Fingers and dust must be kept out of a gear pair on a robot's lift platform; 200 guards a year are needed. Measured from the platform's top, the large gear is 512 mm across and its teeth reach from 9 to 45 mm; a 92 mm pinion at y = -294 mm reaches, with its screw, to 56 mm, and a plate turns overhead at 73.5 mm. The body's fixed cover has a roof from 63.4 to 65.3 mm up when the platform is down, with an opening through which guard and gears rise by up to 62 mm, and that opening should never stand open. The teeth are greased from outside with the platform raised. To hold the guard, the platform has four tapped M6 holes, at x = ±139, y = 206 mm and at x = ±91, y = -262 mm from the large gear's centre.

One wall can do both jobs if it is tall enough to fill the roof's opening at every height. From the platform it rises 69.2 mm. When down, it stands 4 mm above the roof and still 4 mm under the turning plate. When fully raised, its lower edge is still just below the roof. A gap of 5.5 mm remains between wall and roof, so fine dust can still enter.

The outline follows the gears like a pear: 259 mm inside radius round the large one, which leaves 3 mm, and 52 mm round the pinion, which leaves 6 mm. Straight flanks join the two arcs, so the strip needs only rolling.

It is 1.52 mm DC01, laser-cut flat, rolled and welded shut on one flank. Four lugs of 3 mm sheet, made apart and not in the program below, are welded inside its foot for the platform's M6 screws; then all is powder coated. Lugs and screw heads reach 6.3 mm up, below the large gear's teeth. It carries no load beyond a push, so thicker sheet would only add weight. An 8 mm hole beside the pinion, 28 mm up, lets a grease nozzle reach the teeth once the platform is up.

CAD program (build123d, mm):

```python
"""Gear guard. The teeth are greased through the hole beside the pinion, which stands above the hood when the lift is up."""

import math
from build123d import *

LIGHT = 1.52
PLATE_13 = 12.7
PLATE_19 = 19.05
ROBOT_TOP = 315
SEAT_DEEP = 1.5
PLATE_Z = ROBOT_TOP - PLATE_13
RING_HIGH = 56
TURN_MODULE = 4
TURN_TEETH = 126
TURN_PINION_TEETH = 21
TURN_PINION_AT = (0, -TURN_MODULE * (TURN_TEETH + TURN_PINION_TEETH) / 2)
SPACER_Z = PLATE_Z - PLATE_19
RING_Z = SPACER_Z - RING_HIGH
CARRIER_TOP = RING_Z + SEAT_DEEP
GUARD_R = 259
GUARD_NOSE = 52
GUARD_TOP = 298
GUARD_SLANT = math.degrees(math.acos((GUARD_R - GUARD_NOSE) / -TURN_PINION_AT[1]))
GREASE_HOLE = 8
GREASE_HOLE_AT = (12, 28)


def pear(grow):
    """The outline round the slewing ring and its pinion, so much larger than the guard's inside."""
    with BuildSketch() as sketch:
        Circle(GUARD_R + grow)
        with Locations(TURN_PINION_AT):
            Circle(GUARD_NOSE + grow)
        sine, cosine = math.sin(math.radians(GUARD_SLANT)), math.cos(math.radians(GUARD_SLANT))
        flank = [((GUARD_NOSE + grow) * sine, TURN_PINION_AT[1] - (GUARD_NOSE + grow) * cosine), ((GUARD_R + grow) * sine, -(GUARD_R + grow) * cosine)]
        Polygon(*flank, *[(-x, y) for x, y in flank[::-1]], align=None)
    return sketch.sketch


GUARD_PORT = Pos(*TURN_PINION_AT) * Rot(0, 0, GUARD_SLANT - 90) * Pos(GUARD_NOSE, *GREASE_HOLE_AT) * Rot(0, 90, 0)

with BuildPart() as guard:
    with BuildSketch():
        add(pear(LIGHT))
        add(pear(0), mode=Mode.SUBTRACT)
    extrude(amount=GUARD_TOP - CARRIER_TOP)
    with Locations(GUARD_PORT):
        Hole(GREASE_HOLE / 2, 2 * LIGHT)

result = guard.part
```
